Ribbed plastic conduit, 50 mm across, carries a robot's cables past its joints and must be held firmly at its ends, where its free bow pulls and twists. At each place it lies on a milled web, level with two flat seats at least 12 mm wide that have M6 threads 74 mm apart. A cover closes at least 54 mm above these seats. The harness is laid in from above, so the holder has to go on afterwards. Each robot has three such places, which makes 1,800 a year.

As the conduit is already lying in place, the holder must drop over it: a hat-shaped strap with two feet. The inside is 49 mm wide and 49 mm high, 1 mm less than the conduit, so tightening the screws squeezes the ribs and stops the conduit from creeping. I use DC01 strip, 20 mm wide and 2 mm thick. It stands 51 mm high and leaves at least 3 mm under the cover. The feet reach 46 mm from the middle, with 6.6 mm holes at 37 mm, so a screw head clears the upright leg by 5.5 mm. The strip is laser cut with its holes and formed over a mandrel with 2 mm inside bends, then tumbled, so no sharp edge bears on the plastic, and powder coated.

The model, in build123d:

```python
"""Conduit clamp."""

import functools
from build123d import *

CLEAR = {3: 3.4, 4: 4.5, 5: 5.5, 6: 6.6, 8: 9, 10: 11, 12: 13.5, 16: 18}
SHEET = 2
CONDUIT = 50
CLAMP_INSIDE, CLAMP_SPAN, CLAMP_WIDE, CLAMP_FOOT = CONDUIT - 1, 74, 20, 46  # a clamp squeezes the conduit's ribs


def outline(points, corner=0, inset=0):
    """A polygon with round corners, drawn in by inset."""
    with BuildSketch() as sketch:
        with BuildLine():
            Polyline(*points, close=True)
        make_face()
        if inset:
            offset(amount=-inset, kind=Kind.INTERSECTION)
        if corner:
            fillet(sketch.vertices(), corner)
    face = sketch.face()
    return face if face.normal_at().Z > 0 else -face


@functools.cache
def make_conduit_clamp():
    """A hat of bent strip; its feet lie on z = 0"""
    half, high = CLAMP_INSIDE / 2, CLAMP_INSIDE
    under = [(CLAMP_FOOT, 0), (half, 0, 2 * SHEET), (half, high, SHEET)]
    over = [(half + SHEET, high + SHEET, 2 * SHEET), (half + SHEET, SHEET, SHEET), (CLAMP_FOOT, SHEET)]
    mirrored = lambda points: [(-x, *rest) for x, *rest in points[::-1]]
    corners = [*under, *mirrored(under), *mirrored(over), *over]
    with BuildPart() as clamp:
        with BuildSketch(Plane.XZ) as section:
            add(outline([p[:2] for p in corners]))
            for x, z, *radius in corners:
                if radius:
                    fillet(section.vertices().sort_by_distance((x, z, 0))[0], radius[0])
        extrude(amount=CLAMP_WIDE / 2, both=True)
        with GridLocations(CLAMP_SPAN, 0, 2, 1):
            Hole(CLEAR[6] / 2)
    return clamp.part


result = make_conduit_clamp()
```
